At the end of a gantry's runway, an upright steel plate, 82 mm square and 19 mm thick, is welded by one edge to the runway's side and carries a rubber-like buffer whose centre is 42 mm out from that side. Design the stiffener that backs this plate, used in pairs: the buffer can push with 40 kN, and a corner plate on the runway begins 49 mm behind the stop. The pieces get painted and stand in a wet, dusty hall, and 160 are needed a year.

Alone, the stop plate would bend at its welded edge: 40 kN × 42 mm / 4,960 mm³ = 339 MPa, well over the 235 MPa at which S235 yields. Two ribs behind it bring this down to about 89 MPa.

Each rib is a gusset laser-cut from 12.7 mm S235. It runs 72 mm along the plate, which leaves 10 mm at the free edge for the weld to run round the end. Along the runway it is 40 mm long, so 9 mm stay free before the corner plate.

The square corner is cut off by 8 mm to clear the weld bead between stop and runway. Both tips end in 12 mm lands instead of points, because a sharp tip would melt away in the weld.

The part in CadQuery (millimetres):

```python
"""Stop rib."""

import cadquery as cq

T13 = 12.7
STOP_W = 82
STOP_RIB_L = 40


def rib_section(width, height, land=12, relief=0):
    """A gusset with its square corner at the origin; the relief clears a weld bead."""
    corner = [(0, relief), (relief, 0)] if relief else [(0, 0)]
    return cq.Workplane("XY").polyline(
        [*corner, (width, 0), (width, land), (land, height), (0, height)]
    ).close()


result = rib_section(STOP_W - 10, STOP_RIB_L, relief=8).extrude(T13 / 2, both=True)
```
